- Gives a drive wheel of a turf robot its grip on wet grass, and runs quietly on paving.
- Datum: the wheel's axis, and z outward from its inner face.
- It sits on a glass-filled nylon rim of 93 mm radius that ends at z = 49. The rim tapers slightly toward both ends.
- The axle stands 108 mm above the floor, which fixes the outer radius.
- From z = 49 outward a wheel cover of 93.5 mm radius lies against the rim's end. Its edge should be shielded.
- The wheel may be 51 mm wide.
- Carries 125 N, with bumps of 400 N, and up to 12 N m of drive torque.
- Must not creep round the rim.
- Sun, water, paint; 5 to 45 °C.
- 4,000 a year.

To stop creep, the tread is moulded straight onto the rim in TPU, which also resists wear. The band is 4 mm thick at its middle. It runs 2 mm past the rim's end as a lip round the cover's edge.

Two rows of 20 lugs rise 11 mm to the 108 mm radius. At its inner end each tapers from 8.9 mm to 3.9 mm, which lets it bite and shed soil, and has 2 mm rounds at its root. If a single lug took the full torque, 111 N at its tip would give about 4 MPa at the root.

The rows are staggered by half a pitch. On a hard floor the axle then drops 0.2 mm between lugs; with the rows in line it would drop 1.0 mm.

The mould parts between the two rows, so each half draws its own lugs. Straight flanks and crests would run parallel to the draw for 25 mm, and TPU would drag there. So they have 1° of draft: each flank is 0.4 mm fuller at the lug's inner end, and the crest 0.4 mm lower at its outer end, as the band is. The gate sits on a lug, off the band.

CAD program (CadQuery, mm):

```python
"""Tread. Two staggered rows of lugs, moulded over the wheel's rim."""

import cadquery as cq

AXLE_Z = 108
WHEEL_W = 51
TYRE_R, WHEEL_RIM_R = 97, 93
LUGS = 20
LUG_FOOT = 8.9  # widths at a lug's inner end
LUG_TIP = 3.9
LUG_DRAFT = 1  # narrows and lowers a lug toward its outer end
LUG_BLEND, LUG_CORNER, LUG_PROW = 2, 3, 2.5  # radii at a lug's root and at its outer corner; its inner end is pointed
WEB_Z = 8


def turned(profile):
    """The solid that the profile (radius, z) sweeps about the z axis."""
    return cq.Workplane("XZ").polyline(profile).close().revolve(360, (0, 0, 0), (0, 1, 0))


rim, middle = WHEEL_RIM_R, WHEEL_W / 2
root, foot = TYRE_R - 0.7, LUG_FOOT / 2 + LUG_BLEND + 0.5  # the draft takes some of the foot, inside the band
half = [(TYRE_R - 2, foot), (root, foot), (root, LUG_FOOT / 2), (AXLE_Z, LUG_TIP / 2)]
outline = [*[(x, -y) for x, y in half], *reversed(half)]
section = (
    cq.Sketch()
    .polygon([*outline, outline[0]])
    .vertices(cq.selectors.BoxSelector((root - 0.1, -LUG_FOOT / 2 - 0.1, -1), (root + 0.1, LUG_FOOT / 2 + 0.1, 1)))
    .fillet(LUG_BLEND)
)
# the outer end slopes down from the tyre to the lug's tip
slope = (
    cq.Workplane("XZ")
    .polyline([
        (TYRE_R, middle),
        (2 * AXLE_Z - TYRE_R, middle - 2 * 1.5),
        (2 * AXLE_Z - TYRE_R, middle + 1),
        (TYRE_R, middle + 1),
    ])
    .close()
    .extrude(2 * LUG_FOOT, both=True)
)
prow = (
    cq.Workplane("XY")
    .polyline([(root, -LUG_FOOT / 2), (AXLE_Z, -LUG_TIP / 2), (AXLE_Z, LUG_TIP / 2), (root, LUG_FOOT / 2)])
    .close()
    .workplane(offset=-LUG_PROW)
    .polyline([(root, -0.8), (AXLE_Z - 5, -0.3), (AXLE_Z - 5, 0.3), (root, 0.8)])
    .close()
    .loft(ruled=True)
)
lug = (
    cq.Workplane("XY")
    .placeSketch(section)
    .extrude(middle, taper=LUG_DRAFT)
    .cut(slope)
    .edges(cq.selectors.NearestToPointSelector((AXLE_Z, 0, middle)))
    .fillet(LUG_CORNER)
    .union(prow)
)

upper = lug.translate((0, 0, middle))
lower = lug.rotate((0, 0, 0), (1, 0, 0), 180).translate((0, 0, middle))
lugs = [
    row.rotate((0, 0, 0), (0, 0, 1), start + i * 360 / LUGS).val()
    for row, start in ((upper, 0), (lower, 180 / LUGS))
    for i in range(LUGS)
]
tread = turned([
    (rim - 0.1, 0),
    (TYRE_R - 0.4, 0),
    (TYRE_R, middle),
    (TYRE_R - 0.4, WHEEL_W),
    (rim + 0.8, WHEEL_W),
    (rim + 0.7, WHEEL_W - 2),
    (rim - 0.4, WHEEL_W - 2),
    (rim, WEB_Z),
]).union(cq.Workplane("XY").newObject(lugs))

result = tread
```
